A pair of copper contact bridges grips the blades of a switch pole because this pin, through the centre of both, holds a coil spring at its working length. From the blades' mid-plane, the bridges' outer faces lie at z ±4.56 mm and have 3.2 mm holes, as has the slider between them; the spring, 7 mm outside, 5 mm inside, 12.2 mm long when free and 11.5 N/mm stiff, stands on one of them and must be held at 9.5 mm, while a washer of 5 x 0.3 mm with a 2.2 mm bore lies on the other. The pin travels 14 mm sideways with its bridges for 2,000 changes, between housing floors at z ±21 mm, and eight poles in each switch make 12,000 pins a year.

The clamping force depends on one length, so the pin must fix that length by itself. At 9.5 mm the spring gives (12.2 - 9.5) x 11.5 = 31 N, and each 0.1 mm of error changes it by 1.2 N.

I therefore make a shoulder rivet, 9.5 + 2 x 4.56 = 18.62 mm from head to shoulder. The washer seats on the shoulder, and the closing blow can't shorten the spring.

The head is 7 mm across, as wide as the spring, and 1.2 mm thick. The 3 mm shank has 0.1 mm of play all round in the bridges, so they can settle flat on the blades. Beyond the shoulder a 2.1 mm tail is upset over the washer to 3.2 mm. A 2.2 mm tail would have no play in the washer's 2.2 mm bore, and the zinc would thicken it further. At 2.1 mm the washer drops on; the closing blow then fills the bore.

C10C is soft enough to be cold headed and then riveted without cracking, and heading wastes almost no wire at 12,000 a year. The pins are zinc plated before they are set.

The part in CadQuery (millimetres):

```python
"""Bridge pin. A shoulder rivet: its head and the washer on its shoulder set the length of the contact spring.

Drawn as set. Here z = 0 is the underside of the head, 14.06 mm from the blades' mid-plane, and the shank points to -z.
"""

import cadquery as cq

BLADE_GAUGE = 3.04
BRIDGE_GAUGE = 3.04
PAIR = BLADE_GAUGE / 2 + BRIDGE_GAUGE
SPRING_D = 7
SPRING_FITTED = 9.5
BRIDGE_PIN_D, BRIDGE_PIN_HEAD, BRIDGE_PIN_TAIL, BRIDGE_WASHER, BRIDGE_GRIP = 3, 1.2, (2.1, 2), 0.3, SPRING_FITTED + 2 * PAIR
WASHER_BORE = 2.2  # the tail is headed thinner, so that the washer drops on, and fills this bore when set

riveted = True

(tail, length), closing = BRIDGE_PIN_TAIL, 3.2
rivet = (
    cq.Workplane("XY")
    .circle(SPRING_D / 2)
    .extrude(BRIDGE_PIN_HEAD)
    .faces("<Z")
    .workplane()
    .circle(BRIDGE_PIN_D / 2)
    .extrude(BRIDGE_GRIP)
    .faces("<Z")
    .workplane()
    .circle((WASHER_BORE if riveted else tail) / 2)
    .extrude(BRIDGE_WASHER if riveted else length)
)
if riveted:
    rivet = (
        rivet.faces("<Z")
        .workplane()
        .circle(closing / 2)
        .extrude((length * tail**2 - BRIDGE_WASHER * WASHER_BORE**2) / closing**2)  # what the bore leaves of the tail
    )

result = rivet
```
